On the outside of a flail head's 6 mm side plate, four standoffs carry the back of the belt case, and two of them also carry the belt tensioner. The back is 2 mm sheet, and its inner face must lie 24 mm from the side plate to clear a 16 mm bearing flange. From the rotor's axis the standoffs are 74 mm back and 75 up, 100 back and 88 down, 232 back and 46 down, and 241 back and 90 down. The last two take the tensioner's M10 bolts, which enter 19 mm; the others take M10 bolts that enter 18 mm. The belts push the tensioner sideways with about 700 N, 69 mm from the side plate and 88 mm forward of the third standoff's axis. No nut can be reached from inside the head. The yearly need is 800, for wet and gritty work.

With no access from inside, the thread has to be in the standoff itself. I make it from round S235 bar, tapped M10 right through and parted off at 24 mm, then weld it to the side plate.

The through thread suits both bolt lengths, since 19 mm fits inside 24, and it has no blind end to trap chips as it is tapped.

The diameter is 22 mm, which leaves 6 mm of wall around the thread and a broad face for the sheet. If one standoff had to take the tensioner's whole load, the moment at its foot would be 700 x 69 = 48 N m. The bored section has a modulus of 1,000 mm³, so that is 48 MPa in bending. The 88 mm reach would also twist it with up to 700 x 88 = 62 N m, which is 31 MPa in shear. Together they come to 72 MPa, against a yield of 235 MPa. All four are alike, though two carry only sheet: one piece is easier to stock and cannot be welded in the wrong place.

CAD program (build123d, mm):

```python
"""Guard spacer."""

from build123d import *

GUARD_SPACER_D = 22
GUARD_SPACER_L = 24


def level(z):
    return Plane.XY.offset(z)


def circles(plane, diameter, spots=((0, 0),)):
    with BuildSketch(plane) as sketch:
        with Locations(*spots):
            Circle(diameter / 2)
    return sketch.sketch


def cut(sketch, depth, both=False):
    extrude(sketch, depth, both=both, mode=Mode.SUBTRACT)


bore = 10
diameter = GUARD_SPACER_D
length = GUARD_SPACER_L

with BuildPart() as part:
    extrude(circles(level(0), diameter), length)
    cut(circles(level(0), bore), length)

result = part.part
```
